Design the block that takes 270 W from a server processor into four heat pipes and a fin plate. Datum: processor centre, top of its 68 x 50 mm lid; x runs with the air.
- Pipes: flattened to 6.9 x 4.5 mm, side by side at 7 mm pitch about the centreline, running along x and leaving at the front.
- The fin plate is soldered over pipes and block, so their tops must be level.
- Four sprung nuts with 6 mm sleeves at x ±51.5, y ±29 press down 186 N each.
- Beside each nut two 1.2 mm wires pass through, 2.2 mm either side of it in x, at y ±20.4.
- Memory sockets leave 84 mm of width.

Price matters more than the last degree; copper is too dear. We need 200,000 a year.

With copper excluded, I choose aluminium 6063-T6, which extrudes well. All the shape lies in the cross-section: a bar 79 x 6 mm with one open channel, 28.1 mm wide and 4.5 mm deep, for all four pipes. They fill 27.9 mm of it and finish flush with the top. Separate grooves would need thin ribs in the die and would force the pipes apart.

That leaves 1.5 mm of metal under the pipes: a short path for heat, but the weak place. Two nuts a side bend it with 372 x (29 - 12.5) = 6,100 N·mm. Over 118 x 1.5² / 6 that is about 140 MPa, below the alloy's 170, and the soldered pipes and plate help.

The bar is sawn to 118 mm, which leaves 4.2 mm beyond the nut holes. The contact face is skimmed flat, and the 6.6 mm nut holes and 1.8 mm wire holes are drilled in the same set-up. Nickel plating lets it take solder.

The model, in OpenSCAD:

```openscad
// Sink base.

$fn = 96;

SIDES = [1, -1];
CPU_STUDS = [for (u = SIDES, v = SIDES) [u * 51.5, v * 29]];
SINK_L = 118;
SINK_HALF = 39.5;
SINK_T = 6;
SINK_HOLE = 6.6;
PIPE_H = 4.5;
PIPE_PITCH = 7;
WIRE_LEG = [2.2, 8.6];
WIRE_HOLES = [for (p = CPU_STUDS, s = SIDES) [p.x + s * WIRE_LEG.x, p.y - WIRE_LEG.y * sign(p.y)]];
eps = 0.01;

module sink_section() {
    half = 2 * PIPE_PITCH + 0.05;
    floor_z = SINK_T - PIPE_H;
    polygon([
        [-SINK_HALF, 0], [SINK_HALF, 0], [SINK_HALF, SINK_T], [half, SINK_T],
        [half, floor_z], [-half, floor_z], [-half, SINK_T], [-SINK_HALF, SINK_T]
    ]);
}

module holes(points, d) {
    for (p = points)
        translate([p.x, p.y, -eps])
            cylinder(d = d, h = SINK_T + 2 * eps);
}

difference() {
    rotate([90, 0, 90])
        linear_extrude(height = SINK_L, center = true)
            sink_section();
    holes(CPU_STUDS, SINK_HOLE);
    holes(WIRE_HOLES, 1.8);
}
```
